A spraying drone needs a 16 litre tank that sits 3.5 mm above its frame and covers the frame's electronics bays, 300 times a year. From the frame's centre, the frame has an opening of 158 x 184 mm centred 94 mm ahead, with a battery tray below it up to 14 mm ahead and a pump bracket from 196 mm; the bays are 186 x 160 mm, centred 124 mm behind, and 68 x 84 mm, centred 232 mm ahead, each with a foam seal 10 mm wide round it; M5 bosses, 11 mm across, are welded in 70 mm ahead and 128 mm to each side, and 70 mm behind and 110 mm to each side. Propellers sweep 440 mm round points 531 mm ahead and behind and 530 mm to each side, and stowed motors come within 165 mm of the centreline at 26 mm ahead. It takes a weld-on filler neck with a 76 mm mouth and an outlet neck with a 22 mm bore, and stands sun and farm chemicals.

At 300 a year a large hollow shape wants a cheap mould, so I choose rotational moulding in HDPE, which stands the chemicals and takes the welded necks and bosses. Plain HDPE turns brittle in the sun, so the grade must be UV-stabilised. The wall is 3 mm.

The flat floor covers the bays. A 154 x 180 mm sump drops through the opening with 2 mm of play and ends in a shallow well at the outlet, so the last liquid gathers there. Two flutes on each side, 5 mm deep, stiffen the sump. Two beads stiffen the floor behind it and leave a gap in the middle for the liquid to run through.

Above the frame the body is widest, about 366 mm, ahead of the stowed motors, and narrows toward nose and tail. It stays at least 30 mm from the propellers. The filler seat is near the tail and leans back 12°. A 130 x 30 mm hand hole crosses the roof ridge.

The part in CadQuery (millimetres):

```python
"""Tank. x points ahead from the frame's centre, and z up from the ground; the frame's top is at z = 325."""

import math
import cadquery as cq

ALONG_X = cq.Location((0, 0, 0), (0, 90, 0))  # lays a turned piece along +x


def sin(degrees):
    return math.sin(math.radians(degrees))


def cos(degrees):
    return math.cos(math.radians(degrees))


def both_sides(points):
    return [(x, side * y) for side in (1, -1) for x, y in points]


def turned(outside):
    """A body of revolution about z. The profile is (diameter, z), from the bottom up."""
    points = [(0, outside[0][1]), *((d / 2, z) for d, z in outside), (0, outside[-1][1])]
    return cq.Workplane("XZ").polyline(points).close().revolve(360, (0, 0), (0, 1))


TANK_FLOOR, TANK_WALL, EDGE_R = 328.5, 3, 5
TANK_ROWS = [
    (-274, (24, 343), (30, 355), (30, 380), (24, 388), (18, 390), (12, 391), (6, 391)),
    (-272, (40, 334), (48, 354), (47, 388), (38, 397), (28, 399), (18, 400), (9, 400)),
    (-265, (56, 328), (66, 355), (62, 393), (50, 403), (38, 406), (25, 407), (12, 407)),
    (-245, (84, 324), (99, 360), (84, 392), (68, 405), (52, 410), (34, 412), (16, 412)),
    (-205, (112, 324), (130, 366), (110, 392), (88, 403), (66, 415), (42, 419), (20, 420)),
    (-140, (126, 324), (139, 364), (119, 392), (93, 403), (72, 422), (44, 431), (20, 435)),
    (-75, (134, 324), (145, 346), (126, 393), (96, 406), (76, 426), (42, 439), (20, 448)),
    (0, (140, 324), (152, 358), (130, 396), (98, 408), (78, 430), (38, 446), (21, 463)),
    (60, (147, 324), (160, 376), (136, 399), (99, 410), (79, 434), (36, 454), (22, 477)),
    (115, (159, 324), (173, 385), (142, 402), (99, 412), (78, 438), (37, 457), (22, 486)),
    (150, (168, 324), (181, 374), (146, 401), (99, 412), (76, 437), (38, 457), (22, 487)),
    (178, (172, 324), (186, 368), (148, 398), (99, 411), (73, 433), (39, 454), (22, 479)),
    (215, (158, 324), (175, 378), (143, 394), (95, 406), (66, 423), (38, 442), (20, 462)),
    (255, (132, 324), (148, 375), (120, 388), (82, 399), (55, 411), (33, 423), (17, 435)),
    (290, (102, 324), (112, 360), (94, 379), (64, 389), (43, 396), (26, 402), (13, 408)),
    (310, (68, 325), (78, 352), (66, 371), (46, 379), (31, 383), (19, 386), (9, 388)),
    (320, (36, 332), (42, 351), (37, 365), (27, 370), (19, 372), (12, 373), (6, 374)),
    (324, (13, 343), (17, 353), (16, 361), (12, 364), (9, 365), (6, 365), (3, 365))]
TANK_CREASES = (14, 9, 12, 0, 10, 0, 0)  # how far each corner's blend reaches; 0 blends the whole side
TAIL_LEAN, TAIL_LEAN_FROM = 0.3, -180
FLANK_HOLLOW, FLANK_HOLLOW_X = 9, (-278, -255, -20, 120)  # between waist and shoulder: its depth, and where it begins, is full from and to, and ends
HANDLE_AT, HANDLE_SIZE, HANDLE_TILT = (91, 0, 450), (65, 15), 9
HANDLE_FLARE = ((-90, 16), (-60, 7), (-30, 2), (0, 0), (30, 2), (60, 7), (90, 16))
NECK_TOP = (-164, 0, 463)
NECK_TILT = 12
MOUTH_D = 76
EYE_AT, EYE_TURN, EYE_R = (262, 174, 356), 37, 46
SUMP_X, SUMP_LENGTH, SUMP_WIDTH, SUMP_R, SUMP_BOTTOM, SUMP_FILLET = 94, 154, 180, 26, 163, 3
OUTLET_BORE = 22
NECK_LAND = -17
WELL_BOTTOM = 151
FLUTES, FLUTE_R, FLUTE_OUT, FLUTE_Z = (-31, 31), 29, 24, (202, 262)
BEAD_X, BEAD_FROM, BEAD_R, BEAD_DEPTH = -8, 45, 24, 3  # the floor drains to the sump between its two beads
SEAM_W, SEAM_H = 1.6, 0.5
TANK_SCREWS, INSERT_D = both_sides([(70, 128), (-70, 110)]), 11
NECK = cq.Location(NECK_TOP, (0, -NECK_TILT, 0))


def blend(points, steps):
    """Points on the uniform cubic B-spline of a control polygon."""
    out = []
    for i in range(len(points) - 3):
        for k in range(steps + (i == len(points) - 4)):
            t = k / steps
            weights = ((1 - t) ** 3, 3 * t ** 3 - 6 * t * t + 4, -3 * t ** 3 + 3 * t * t + 3 * t + 1, t ** 3)
            out.append(sum((p * (w / 6) for p, w in zip(points[i:i + 4], weights)), cq.Vector()))
    return out


def tank_half_section(x, *corners):
    keys = [cq.Vector(x, 0, corners[0][1]), *(cq.Vector(x, y, z) for y, z in corners), cq.Vector(x, 0, corners[-1][1] + 0.5)]
    polygon = [keys[0], (keys[0] + keys[1]) * 0.5]
    for before, key, after, reach in zip(keys, keys[1:], keys[2:], TANK_CREASES):
        beside = [key + (p - key) * min(reach / (p - key).Length, 0.33) for p in (before, after)]
        polygon += [beside[0], key, beside[1]] if reach else [key]
    polygon.append(keys[-1])
    start, full_from, full_to, end = FLANK_HOLLOW_X
    hollow = FLANK_HOLLOW * max(min((x - start) / (full_from - start), 1, (end - x) / (end - full_to)), 0)
    flank = (polygon[7] + polygon[8]) * 0.5 - cq.Vector(0, hollow, 0)
    polygon = [*polygon[:8], flank, *polygon[8:]]
    across = lambda p: cq.Vector(p.x, -p.y, p.z)
    lean = TAIL_LEAN * max((x - TAIL_LEAN_FROM) / (TANK_ROWS[0][0] - TAIL_LEAN_FROM), 0)
    return [p - cq.Vector(lean * (p.z - TANK_FLOOR), 0, 0) for p in blend([across(polygon[1]), *polygon, across(polygon[-2])], 2)]


def even_rows(rows, count):
    """Rows at even steps, on curves that pass through the given ones and never overshoot them."""
    flat = [(r[0], *(v for p in r[1:] for v in p)) for r in rows]
    steps = [math.hypot(b[0] - a[0], max(abs(v - u) for u, v in zip(a[1:], b[1:]))) for a, b in zip(flat, flat[1:])]
    rates = [[(v - u) / h for u, v in zip(a, b)] for a, b, h in zip(flat, flat[1:], steps)]
    slopes = [rates[0], *([2 * p * q / (p + q) if p * q > 0 else 0 for p, q in zip(a, b)] for a, b in zip(rates, rates[1:])), rates[-1]]
    out = []
    for i in range(count):
        s, k = i * sum(steps) / (count - 1), 0
        while k < len(steps) - 1 and s > steps[k]:
            s, k = s - steps[k], k + 1
        t, h = s / steps[k], steps[k]
        r = [(1 + 2 * t) * (1 - t) ** 2 * a + t * (1 - t) ** 2 * h * p + t * t * (3 - 2 * t) * b + t * t * (t - 1) * h * q
             for a, b, p, q in zip(flat[k], flat[k + 1], slopes[k], slopes[k + 1])]
        out.append((r[0], *zip(r[1::2], r[2::2])))
    return out


def tank_net():
    return [tank_half_section(*row) for row in even_rows(TANK_ROWS, 44)]


def closed_spline(points):
    return cq.Wire.assembleEdges([cq.Edge.makeSpline(points, periodic=True, parameters=list(range(len(points) + 1)))])


def tank_seam():
    """The ridge that the mould's parting leaves along the middle."""
    net = tank_net()
    lines = []
    for points in ([half[-1] for half in net], [half[0] for half in net[::-1]]):
        ways = [(points[min(n + 1, len(points) - 1)] - points[max(n - 1, 0)]).normalized() for n in range(len(points))]
        lines.append([p + cq.Vector(-w.z, 0, w.x) * SEAM_H for p, w in zip(points, ways)])
    edges = [cq.Edge.makeSpline(line) for line in lines] + [cq.Edge.makeLine(a[-1], b[0]) for a, b in (lines, lines[::-1])]
    face = cq.Face.makeFromWires(cq.Wire.assembleEdges(edges))
    return cq.Solid.extrudeLinear(face, cq.Vector(0, SEAM_W, 0)).moved(cq.Location((0, -SEAM_W / 2, 0)))


def tank_canopy(wall):
    """The car-shaped body, or with a wall the room in it."""
    net, wires = tank_net(), []
    for i, half in enumerate(net):
        before, after, points = net[max(i - 1, 0)], net[min(i + 1, len(net) - 1)], []
        for j, p in enumerate(half):
            round_it = half[j + 1] - half[j - 1] if 0 < j < len(half) - 1 else cq.Vector(0, -1 if j else 1, 0)
            inward = (after[j] - before[j]).cross(round_it).normalized()
            if i in (0, len(net) - 1):
                inward = cq.Vector(1, 0, TAIL_LEAN).normalized() if i == 0 else cq.Vector(-1, 0, 0)
            points.append(p + inward * wall)
        wires.append(closed_spline(points + [cq.Vector(p.x, -p.y, p.z) for p in points[-2:0:-1]]))
    return cq.Solid.makeLoft(wires)


def hand_hole(wall):
    """Ovals that flare toward both sides."""
    ovals = []
    for y, flare in HANDLE_FLARE:
        a, b = (size + flare for size in HANDLE_SIZE)
        place = cq.Location((HANDLE_AT[0], y, HANDLE_AT[2] + 0.8 * flare), (0, -HANDLE_TILT, 0))
        points = []
        for t in range(270, 630, 15):
            p = cq.Vector(a * cos(t), 0, b * sin(t)) + cq.Vector(b * cos(t), 0, a * sin(t)).normalized() * wall
            points.append(cq.Vector(*(place * cq.Location(p)).toTuple()[0]))
        ovals.append(closed_spline(points))
    return cq.Solid.makeLoft(ovals)


def tank_body(wall):
    """The tank as the mould shuts round it, or with a wall the room in it."""
    sump = (
        cq.Workplane("XY", origin=(SUMP_X, 0, SUMP_BOTTOM + wall))
        .rect(SUMP_LENGTH - 2 * wall, SUMP_WIDTH - 2 * wall)
        .extrude(TANK_FLOOR + 10 - SUMP_BOTTOM)
        .edges("|Z").fillet(SUMP_R - wall)
        .faces("<Z").edges().fillet(9 - wall)
    )
    well = turned([(46 - wall / 3, WELL_BOTTOM), (128, SUMP_BOTTOM + 0.5), (128, SUMP_BOTTOM + 2)])
    sump = sump.union(well.translate((SUMP_X, 0, wall)))
    r, (low, high) = FLUTE_R + wall, FLUTE_Z
    for x, y in both_sides([(SUMP_X + x, SUMP_WIDTH / 2 + FLUTE_OUT) for x in FLUTES]):  # flutes stiffen the sides
        flute = (
            cq.Workplane("XZ", origin=(x, y, 0))
            .moveTo(0, low - r)
            .threePointArc((r * cos(45), low - r * sin(45)), (r, low))
            .lineTo(r, high)
            .threePointArc((r * cos(45), high + r * sin(45)), (0, high + r))
            .close()
            .revolve(360, (0, 0), (0, 1))
        )
        sump = sump.cut(flute)

    # the boss under the filler neck
    neck = (
        turned([(150 - wall, -64), (150 - wall, -58), (124 - wall, -42), (113 - 1.7 * wall, -32), (110 - 1.9 * wall, NECK_LAND)])
        .translate((0, 0, -wall))
        .faces(">Z").edges().fillet(6 - wall)
    )

    tank = cq.Workplane(obj=tank_canopy(wall)).cut(hand_hole(wall))
    for side in (1, -1):
        place = cq.Location((EYE_AT[0], side * EYE_AT[1], EYE_AT[2]), (0, 0, -side * EYE_TURN))
        scoop = cq.Solid.makeCylinder(EYE_R + wall, 220).moved(place * cq.Location((-110, 0, 0)) * ALONG_X)
        tank = tank.cut(scoop)
    tank = tank.edges().filter(lambda e: e.IsClosed() and abs(e.Center().y) > 15).fillet(EDGE_R - wall)
    if not wall:
        tank = tank.union(cq.Workplane(obj=tank_seam()).cut(hand_hole(TANK_WALL)))

    floor_z = TANK_FLOOR + wall
    tank = tank.cut(cq.Workplane("XY", origin=(0, 0, floor_z - 100)).box(1000, 1000, 200))
    for side in (1, -1):
        plane = cq.Plane(
            origin=(BEAD_X, side * BEAD_FROM, TANK_FLOOR + BEAD_DEPTH - BEAD_R), xDir=(0, 0, side), normal=(0, side, 0)
        )
        bead = cq.Workplane(plane).sphere(BEAD_R + wall).union(cq.Workplane(plane).circle(BEAD_R + wall).extrude(200))
        tank = tank.cut(bead)
    tank = tank.union(neck.val().moved(NECK)).union(sump)
    floor = tank.faces("|Z").filter(lambda f: abs(f.Center().z - floor_z) < 0.01 and len(f.innerWires()) > 0).val()
    return tank.newObject(floor.innerWires()[0].Edges()).fillet(SUMP_FILLET + wall)


mouth = cq.Workplane(cq.Plane(NECK * cq.Location((0, 0, NECK_LAND)))).cylinder(12, MOUTH_D / 2)
outlet = cq.Workplane("XY", origin=(SUMP_X, 0, WELL_BOTTOM)).cylinder(12, OUTLET_BORE / 2)
screw_holes = cq.Workplane("XY", origin=(0, 0, TANK_FLOOR)).pushPoints(TANK_SCREWS).cylinder(10, INSERT_D / 2)

result = tank_body(0).cut(tank_body(TANK_WALL)).cut(mouth).cut(outlet).cut(screw_holes)
```
